Between a slow shaft's rear bearing and its drive gear there is a gap that must be filled, and an oil seal needs something to run on there.

- The shaft is 300.09 mm in diameter and turns at up to 15 rpm.
- From the bearing's rear face to the plane of the gear's front face, when the gear sits home on the shaft's end, is nominally 45 mm. It is measured on each machine.
- Twelve M20 bolts of class 10.9 pull the gear home. The bearing's inner ring must be held tight by that pull.
- The seal is a 340 × 380 × 20 mm lip seal.
- Grease inside, forge scale outside.
- The part must not creep on the shaft.
- Six are made a year.

If this ring were only as long as the gap, the gear would stop on the shaft's end and leave the bearing loose. So it is ground 0.04 mm longer than the measured gap. Closing that squeezes ring and inner race with at most about 1,200 kN, some 60 MPa, which the twelve bolts can supply.

The bore is 300 mm, 0.09 mm under the shaft. The ring goes on hot and shrinks tight, so it neither creeps nor lets grease pass under it. The outside is 340 mm for the seal's lip.

Scale under a lip wears a groove in soft steel, so the ring is 42CrMo4, hardened and then ground all over. Grinding also makes the end faces parallel, which keeps the clamped bearing square. It starts as hollow bar on the lathe, with 1 mm chamfers that lead it onto the shaft and into the seal.

The model, in FreeCAD:

```python
"""Spacer ring. Shrunk on; the rear seal runs on it."""

import FreeCAD as App
import Part
from FreeCAD import Vector

LEAD_IN = 1
REAR_BEARING = (300, 420)
REAR_SEAL = (340, 380, 20)
SPACER_L = 45
SPACER_NIP = 0.04  # the spacer is ground this much longer than its measured gap, so that the gear clamps the bearing

outside = REAR_SEAL[0]
bore = REAR_BEARING[0]
length = SPACER_L + SPACER_NIP
lead_in = LEAD_IN

turned = Part.makeCylinder(outside / 2, length).cut(Part.makeCylinder(bore / 2, length))
rims = [e for e in turned.Edges if isinstance(e.Curve, Part.Circle)]

result = turned.makeChamfer(lead_in, rims)
Part.show(result)
```
